Four propellers of a drone that flies close to people need a guard that also guides their air. Heights are from the floor under the standing craft; x right, y to the nose.
- Propellers: 50.3 mm across, at (±32.5, ±32.5), blades between z = 12.5 and 17.5.
- Five posts, 3.5 mm across, end at z = 19, at (±25, 0), (0, ±25) and (0, -46). M2 screws enter them from below.
- A bay bears upward at z = 11.7 round the first four posts.
- A camera hood stands at z = 20 on M2 screws at (±13.2, 57.8).
- A video unit, 32.5 x 30.5 mm and turned 45 degrees, fills the centre up to z = 17.4.
- A receiver sleeve 4.7 mm wide stands at x = 0, y = -43.3 to -30.6. Its holder's arms cross the tail near y = -47, down to z = 17.9.
- It takes knocks from walls and tilted landings.
- Outside limit 140 x 140 mm; 1,000 a year.

Knocks and thin walls call for polycarbonate, and 1,000 a year pays for a mould. One piece holds all four rings, so no joint between them can work loose.

Rings, ties and bosses have 0.6 degrees of draft and the mould parts at the top face, so it needs no slides. The bore is 52.2 mm at its lower rim, which leaves just under 1 mm at the blade tips. It opens into a bell mouth with a 60 mm lip. Lips of neighbouring rings stand 5 mm apart, enough for the receiver sleeve.

Walls are 1.3 mm. The ties between rings are 1.5 mm and run into them with 0.7 mm radii against cracks; the screw bosses' roots stay sharp. Each post stands in a socket 1 mm deep, which takes side loads off its screw. The tail bridge is cut down to z = 17.6 for the holder's arms. A foot under each ring, 5.8 mm deep, catches a tilted landing.

CAD program (build123d, mm):

```python
"""Duct."""

import functools
import math
from build123d import *

MOTOR_OFFSET = 32.5  # 92 mm motor diagonal
DUCT_Z = 11.7
DUCT_TOP = 20
POST_SINK, POST_SEAT_D, POST_MOUTH_D, POST_HOLE = 1, 3.56, 3.8, 2.1  # each post stands in a socket of the duct
CORNER_R = 25  # bay screws
TAIL_Y = -46
M2_CLEAR = 2.2
MOTORS = [(MOTOR_OFFSET * sx, MOTOR_OFFSET * sy) for sx, sy in ((1, -1), (1, 1), (-1, 1), (-1, -1))]
CORNERS = [(CORNER_R, 0), (0, CORNER_R), (-CORNER_R, 0), (0, -CORNER_R)]
TAIL_POST = (0, TAIL_Y)
POSTS = [*CORNERS, TAIL_POST]
WALL_T, RIB_T = 1.3, 1.5
LIP_R, LIP_LAND, BORE_R, THROAT_Z = 30, 0.7, 26.1, 16
DRAFT = 0.6
FLARE_Z, RIB_BLEND = 15.4, 0.7  # where the wall's outside starts to flare; the radius at the ribs' roots, half a wall
FOOT_H, FOOT_ROOT, FOOT_TIP, FOOT_R, FOOT_ANGLE = 5.8, 11, 8, 2, 45
WAIST_R, SIDE_RIB_X = 13.5, 45
BOSS_D, CORNER_BOSS_D, WEB_FROM, REAR_WEB_TO = 4.8, 5.5, 22.2, 28
TAIL_RIB_Y, TAIL_RIB_Z, TAIL_NOTCH_Z, TAIL_NOTCH_W = -47.2, 13.6, 17.6, 4
DECK_Y, DECK_RIB_Y, DECK_SAG, DECK_HALF, HOOD_BOSS_Z = 60.5, 54, 0.7, 27, 13  # nose deck
HOOD_SCREWS = [(13.2, 57.8), (-13.2, 57.8)]
UP = (Align.CENTER, Align.CENTER, Align.MIN)
SLOPE = math.tan(math.radians(DRAFT))


def turned(points):
    """A solid of revolution about z from its (radius, height) outline."""
    with BuildPart() as part:
        with BuildSketch(Plane.XZ) as outline:
            Polygon(*points, align=None)
        revolve(outline.sketch, axis=Axis.Z)
    return part.part


def ring_inside():
    """The duct's inner face from its lower rim to its lip, as (radius, height): a drafted bore and a bell mouth."""
    throat = BORE_R + (THROAT_Z - DUCT_Z) * SLOPE
    return (BORE_R, DUCT_Z), (throat, THROAT_Z), (throat + 0.9, DUCT_TOP - 1.5), (LIP_R - LIP_LAND, DUCT_TOP)


def duct_air():
    """The air inside one duct ring."""
    rim, throat, flare, lip = ring_inside()
    with BuildPart() as air:
        with BuildSketch(Plane.XZ):
            with BuildLine():
                Polyline(lip, (0, DUCT_TOP), (0, DUCT_Z), rim, throat)
                ThreePointArc(throat, flare, lip)
            make_face()
        revolve(axis=Axis.Z)
    return air.part


def duct_foot():
    """A landing foot under the ring's wall, on +x."""
    tip = DUCT_Z - FOOT_H
    with BuildPart() as foot:
        add(turned([(BORE_R, DUCT_Z), (BORE_R + FOOT_H * SLOPE, tip), (BORE_R + WALL_T - FOOT_H * SLOPE, tip), (BORE_R + WALL_T, DUCT_Z)]))
        with BuildSketch(Plane.YZ) as shape:
            half = [(FOOT_TIP / 2, tip), (FOOT_ROOT / 2, DUCT_Z), (FOOT_ROOT, DUCT_Z), (FOOT_ROOT, DUCT_Z + 1)]
            Polygon(*half, *[(-y, z) for y, z in half[::-1]], align=None)
            fillet([v for v in shape.vertices() if abs(v.X) < FOOT_ROOT - 1], FOOT_R)
        extrude(amount=LIP_R, mode=Mode.INTERSECT)
    return foot.part


def duct_rib(length, bottom):
    """A drafted rib along x that hangs from the duct's top face."""
    with BuildPart() as rib:
        with BuildSketch(Plane.YZ):
            root = RIB_T / 2 + (DUCT_TOP - bottom) * SLOPE
            Polygon((-RIB_T / 2, bottom), (RIB_T / 2, bottom), (root, DUCT_TOP), (-root, DUCT_TOP), align=None)
        extrude(amount=length / 2, both=True)
    return rib.part


def rib_roots(duct):
    """The edges in which the ribs' drafted flanks meet the rings and the webs."""
    flanks = [face for face in duct.faces().filter_by(GeomType.PLANE) if math.isclose(face.normal_at().Z, -math.sin(math.radians(DRAFT)), abs_tol=1e-6)]
    return [edge for face in flanks for edge in face.edges().sort_by(Axis.Z)[1:]]


def tail_notch():
    """The room over the tail bridge, between the lips, where the receiver holder's arms lie."""
    with BuildPart() as notch:
        with BuildSketch(Plane.XY.offset(TAIL_NOTCH_Z)):
            with Locations((0, TAIL_RIB_Y)):
                Rectangle(MOTOR_OFFSET, TAIL_NOTCH_W)
            with Locations(*MOTORS):
                Circle(LIP_R, mode=Mode.SUBTRACT)
        extrude(amount=DUCT_TOP - TAIL_NOTCH_Z)
    return notch.part


def post_sockets():
    """The room for the posts' ends, each with its lead-in."""
    with BuildPart() as sockets:
        with Locations(*[(x, y, DUCT_TOP) for x, y in POSTS]):
            add(turned([(0, -POST_SINK), (POST_SEAT_D / 2, -POST_SINK), (POST_SEAT_D / 2 + 0.7 * POST_SINK * SLOPE, -0.3 * POST_SINK), (POST_MOUTH_D / 2, 0), (0, 0)]))
    return sockets.part


@functools.cache
def make_duct():
    outside = BORE_R + WALL_T
    shoulder, knee = ((outside + (z - DUCT_Z) * SLOPE, z) for z in (FLARE_Z, DUCT_TOP - WALL_T))
    waist_x = MOTOR_OFFSET + math.sqrt((LIP_R + WAIST_R) ** 2 - MOTOR_OFFSET ** 2)
    tangent_x = MOTOR_OFFSET + (waist_x - MOTOR_OFFSET) * LIP_R / (LIP_R + WAIST_R)
    tangent_y = MOTOR_OFFSET * WAIST_R / (LIP_R + WAIST_R)
    with BuildPart() as blank:
        with BuildSketch(Plane.XZ):
            with BuildLine():
                Polyline((LIP_R, DUCT_TOP - WALL_T), (LIP_R, DUCT_TOP), (0, DUCT_TOP), (0, DUCT_Z), (outside, DUCT_Z), shoulder)
                Bezier(shoulder, knee, (LIP_R, DUCT_TOP - WALL_T), weights=[1, 0.7, 1])
            make_face()
        revolve(axis=Axis.Z)
    with BuildPart() as duct:
        with Locations(*MOTORS):
            add(blank.part)
        for x, y in MOTORS:
            with Locations((x, y)):
                add(duct_foot(), rotation=(0, 0, math.copysign(FOOT_ANGLE if x > 0 else 180 - FOOT_ANGLE, y)))
        # Webs between the lips: the two sides, the nose deck and the rear post
        with BuildSketch(Plane.XY.offset(DUCT_TOP - WALL_T)):
            with BuildLine():
                Polyline((tangent_x, tangent_y), (MOTOR_OFFSET, MOTOR_OFFSET / 2), (WEB_FROM, MOTOR_OFFSET / 2), (WEB_FROM, -MOTOR_OFFSET / 2), (MOTOR_OFFSET, -MOTOR_OFFSET / 2), (tangent_x, -tangent_y))
                ThreePointArc((tangent_x, -tangent_y), (waist_x - WAIST_R, 0), (tangent_x, tangent_y))
            make_face()
            mirror(about=Plane.YZ)
            with BuildLine():
                Polyline((DECK_HALF, DECK_Y + DECK_SAG), (DECK_HALF, WEB_FROM), (-DECK_HALF, WEB_FROM), (-DECK_HALF, DECK_Y + DECK_SAG))
                ThreePointArc((-DECK_HALF, DECK_Y + DECK_SAG), (0, DECK_Y), (DECK_HALF, DECK_Y + DECK_SAG))
            make_face()
            with Locations((0, -(WEB_FROM + REAR_WEB_TO) / 2)):
                Rectangle(MOTOR_OFFSET / 2, REAR_WEB_TO - WEB_FROM)
            # The tail bridge is blended into a web too, which its notch then takes away
            with Locations((0, TAIL_RIB_Y)):
                Rectangle(MOTOR_OFFSET, TAIL_NOTCH_W)
        extrude(amount=WALL_T)
        # Ribs from ring to ring
        with PolarLocations(CORNER_R, 4):
            add(duct_rib(MOTOR_OFFSET / 2, DUCT_Z + 1), rotation=(0, 0, 90))
        with PolarLocations(SIDE_RIB_X, 2):
            add(duct_rib(MOTOR_OFFSET * 0.7, DUCT_Z + 0.5), rotation=(0, 0, 90))
        with Locations((0, DECK_RIB_Y)):
            add(duct_rib(MOTOR_OFFSET * 1.3, DUCT_Z + 0.5))
        with Locations((0, TAIL_RIB_Y)):
            add(duct_rib(MOTOR_OFFSET * 0.9, TAIL_RIB_Z + 0.1))
        fillet(rib_roots(duct), RIB_BLEND)
        add(tail_notch(), mode=Mode.SUBTRACT)
        # Screw bosses
        bosses = [(at, DUCT_Z, CORNER_BOSS_D, POST_HOLE) for at in CORNERS] + [(TAIL_POST, TAIL_RIB_Z, BOSS_D, POST_HOLE)] + [(at, HOOD_BOSS_Z, BOSS_D, M2_CLEAR) for at in HOOD_SCREWS]
        for (x, y), bottom, d, hole in bosses:
            high = DUCT_TOP - bottom
            with Locations((x, y, bottom)):
                Cone(d / 2 - high * SLOPE, d / 2, high, align=UP)
                Cone(hole / 2 + high * SLOPE, hole / 2, high, align=UP, mode=Mode.SUBTRACT)
        add(post_sockets(), mode=Mode.SUBTRACT)
        with Locations(*MOTORS):
            add(duct_air(), mode=Mode.SUBTRACT)
    return duct.part


result = make_duct()
```
